Here is the job: the upper cover of a robot's tail, over battery and wiring. People will sit on it, so allow 800 N.

x runs back from the main axle, heights from the floor. The skirt below meets it at 268 mm height; its outline there is 770 mm wide, with a bowed end at x = 1,122. The neck's back wall, about 670 mm wide with rounded corners, stands at x = 353, with its lower edge at 372 mm, and the cover must start under it.

Two frame beams, 40 mm wide, run back to x = 895 at 333 mm to each side, with their tops at 344 mm. Grab rails are bolted down on them through the cover at x = 376 and 826; each bolt has a 16 mm spacer, 3 mm long, that takes the squeeze. Between the beams, four rubber-topped supports, 24 mm wide, lie at 80 and 208 mm to each side, tops at 368 mm, from x = 325 to 1,035. A tread panel 6 mm thick goes on top. We build 30 a year, for outdoor use.

At nearly 800 by 770 mm and 30 a year, this is a cover for sheet forming: 3 mm ABS over a one-sided tool, then painted.

The supports settle its shape. A flat ledge at 347 mm lies on the two beams, and a raised deck at 371 mm has its underside on the rubber at 368. The sheet with its tread panel spans 136 mm at most between supports, but it overhangs them at the rear corners, where a step is to be tested.

The sides rise from the skirt with 3 degrees of draft, then slope in to the ledge over rounded edges, which stiffens them and lets the part leave its tool. In a sharp corner between the raised deck's step and the ledge, formed sheet would thin, and could crack under a step. So that corner has a radius of 3 mm on top and 6 mm beneath; at the rear end, the ledge has no room for more. The lower edge stops 0.5 mm above the joint's middle, as its half of a 1 mm shut line.

Four 18 mm holes in the ledge fit round the spacers. The spacers are as long as the sheet is thick, so the rail bolts hold the cover without crushing it. Over 30 K the ABS moves about 0.8 mm against the aluminium frame at each of them. The holes leave 1 mm all round, where 16.5 mm ones would leave only 0.25 mm; the rails, 20 mm wide, still hide them. Its front edge lies at x = 325, 28 mm under the neck. Beside the raised deck, though, the neck's edge stands 25 mm above the ledge, and alone would leave an opening about 35 mm wide at each side, through which rain could reach the wiring. So each is closed by a block of closed-cell foam, 30 mm high and 28 mm long, stuck on the ledge from the cover's front edge back and squeezed under the neck's edge. The deck's step leans inward, so the block is cut to its slope: 40 mm wide at the foot and 51 mm at the top. The model below is the formed sheet alone, without the foam blocks.

The part in build123d (millimetres):

```python
"""Tail cover."""

import math
from functools import cache
from typing import NamedTuple
from build123d import *

WALL = 3
SEAM = 1
TAIL_X, TAIL_HALF, TAIL_END_X, TAIL_BOW, TAIL_R, TAIL_DRAFT = 325, 385, 1122, 88, 115, 3
TAIL_SEAM_Z = 268
CHAMFER_Z = 322
LEDGE_Z = 347
DECK_Z = 371
DECK_HALF = 292
DECK_END_X = 1086
RAIL_Y = 333
FAR = 2000


def zone(x0=-FAR, x1=FAR, y0=-FAR, y1=FAR, z0=-FAR, z1=FAR):
    """The room between the given planes."""
    return Solid.make_box(x1 - x0, y1 - y0, z1 - z0, Plane((x0, y0, z0)))


def level(z):
    return Plane.XY.offset(z)


def tan(degrees):
    return math.tan(math.radians(degrees))


def polygon(*corners):
    """A face through corners (u, v) or (u, v, radius)."""
    with BuildSketch() as s:
        with BuildLine():
            Polyline(*[c[:2] for c in corners], close=True)
        make_face()
        for u, v, *radius in corners:
            if radius and radius[0]:
                fillet(s.vertices().sort_by_distance((u, v, 0))[0], radius[0])
    return s.sketch


def discs(d, at=((0, 0),)):
    with BuildSketch() as s:
        with Locations(*at):
            Circle(d / 2)
    return s.sketch


def plan(corners, nose_bow=0, tail_bow=0):
    """An outline that is symmetric about y = 0, from its corners (x, y, radius) on one side; its ends may bow outward."""
    with BuildSketch() as s:
        with BuildLine():
            for way in (1, -1):
                Polyline(*[(x, way * y) for x, y, _ in corners])
            for (x, y, _), bow in ((corners[0], -nose_bow), (corners[-1], tail_bow)):
                ThreePointArc((x, y), (x + bow, 0), (x, -y)) if bow else Line((x, y), (x, -y))
        make_face()
        for x, y, radius in corners:
            for way in (1, -1) if radius else ():
                fillet(s.vertices().sort_by_distance((x, way * y, 0))[0], radius)
    return s.sketch


def grown(sketch, by):
    """The same outline, further out by so much."""
    return Face(sketch.face().outer_wire().offset_2d(by, Kind.INTERSECTION)) if by else sketch.face()


def prism(sketch, plane, start, stop):
    """A sketch laid on a plane, and drawn along its normal from start to stop."""
    return Compound([Solid.extrude(plane.offset(start) * face, plane.z_dir * (stop - start)) for face in sketch.faces()])


def walled(outline, profile, depth):
    """A solid whose side has this profile (inset, height) all round an outline, so deep under its skin."""
    section, path = grown(profile, -depth), outline.face().outer_wire()
    start, box = path.position_at(0), section.bounding_box()
    inward = path.tangent_at(0).cross(Vector(0, 0, 1))
    inward *= 1 if outline.face().is_inside(start + inward) else -1
    rim = Solid.sweep(Plane(start, inward, inward.cross(Vector(0, 0, 1))) * section, path)
    return rim.fuse(prism(grown(outline, 1 - box.max.X), Plane.XY, box.min.Y, box.max.Y))


def cut(*shapes):
    add(list(shapes), mode=Mode.SUBTRACT)


PITCH = {3: 0.5, 4: 0.7, 5: 0.8, 6: 1, 8: 1.25, 10: 1.5}


class Holes(NamedTuple):
    """Holes of one size that go into a plane, against its normal."""

    plane: Plane
    at: list
    d: float
    depth: float
    kind: str = "drill"  # or "tap", "ream"
    blind: bool = False
    counterbore: tuple = ()  # diameter, depth
    fine: float = 0  # a fine thread's pitch

    @property
    def pitch(self):
        return self.fine or PITCH[self.d]

    @property
    def core(self):
        """The drill that goes first."""
        return round((self.d - (self.pitch if self.kind == "tap" else 0.2 * (self.kind == "ream"))) * 20) / 20

    @property
    def core_depth(self):
        return self.depth + self.blind * {"tap": 3 * self.pitch if self.kind == "tap" else 0, "ream": 1.5, "drill": 0}[self.kind]

    def places(self, above=0):
        """Where the screws or pins of these holes stand."""
        return [self.plane.location * Pos(x, y, above) for x, y in self.at]


def drill(*tables):
    for h in tables:
        for d, depth in [(h.d, h.depth), *[(h.core, h.core_depth)] * (h.core_depth > h.depth), *[h.counterbore] * bool(h.counterbore)]:
            cut(prism(discs(d, h.at), h.plane, -depth, 1))


def shell_piece(body, within, *openings):
    """A formed shell: the skin of a body, within some planes, less its openings."""
    with BuildPart() as p:
        add(body(0) & within)
        cut(body(WALL))
        if openings:
            cut(*openings)
    return p.part


def both_sides(places):
    return [(x, way * y) for way in (-1, 1) for x, y in places]


def tail_plan(shift=0, wider=0):
    return plan([(150, TAIL_HALF + wider, 100), (TAIL_END_X - TAIL_BOW + shift - wider / 2, TAIL_HALF + wider, TAIL_R)], tail_bow=TAIL_BOW + wider / 2)


def deck_plan(start=150, radius=60):
    return plan([(start, DECK_HALF, radius), (DECK_END_X - 56, DECK_HALF, 60)], tail_bow=56)


@cache
def tail_top(depth=0):
    """The tail above its seam, with the raised deck, so deep under its skin."""
    inset = lambda z: (z - TAIL_SEAM_Z) * tan(TAIL_DRAFT)
    low = TAIL_SEAM_Z - 20
    base = walled(tail_plan(), polygon((inset(low), low), (inset(CHAMFER_Z), CHAMFER_Z, 14), (20, LEDGE_Z, 9), (50, LEDGE_Z), (50, low)), depth)
    # The step's foot is rounded by 3 on top, and so by 6 beneath. It ends at the same place at any depth, as the ledge's flat is hardly wider at the tail's end.
    foot = -11.17 - depth
    step = polygon((foot, LEDGE_Z - 16), (foot, LEDGE_Z), (-9, LEDGE_Z, 3), (0, DECK_Z, 7), (30, DECK_Z), (30, LEDGE_Z - 16))
    return base.fuse(walled(deck_plan(200), step, depth))  # the deck starts within the ledge, ahead of the cover's front edge


RAIL_BOLTS_X = (376, 826)
TAIL_COVER_HOLES = Holes(level(LEDGE_Z), both_sides([(x, RAIL_Y) for x in RAIL_BOLTS_X]), 18, WALL)  # for 16 mm spacers, which take the bolts' squeeze; the ABS moves 0.8 against the frame
# A foam block is stuck on the ledge at each side of the deck, under the neck's edge; it is a piece of its own.

with BuildPart() as p:
    add(shell_piece(tail_top, zone(x0=TAIL_X, z0=TAIL_SEAM_Z + SEAM / 2)))
    drill(TAIL_COVER_HOLES)

result = p.part
```
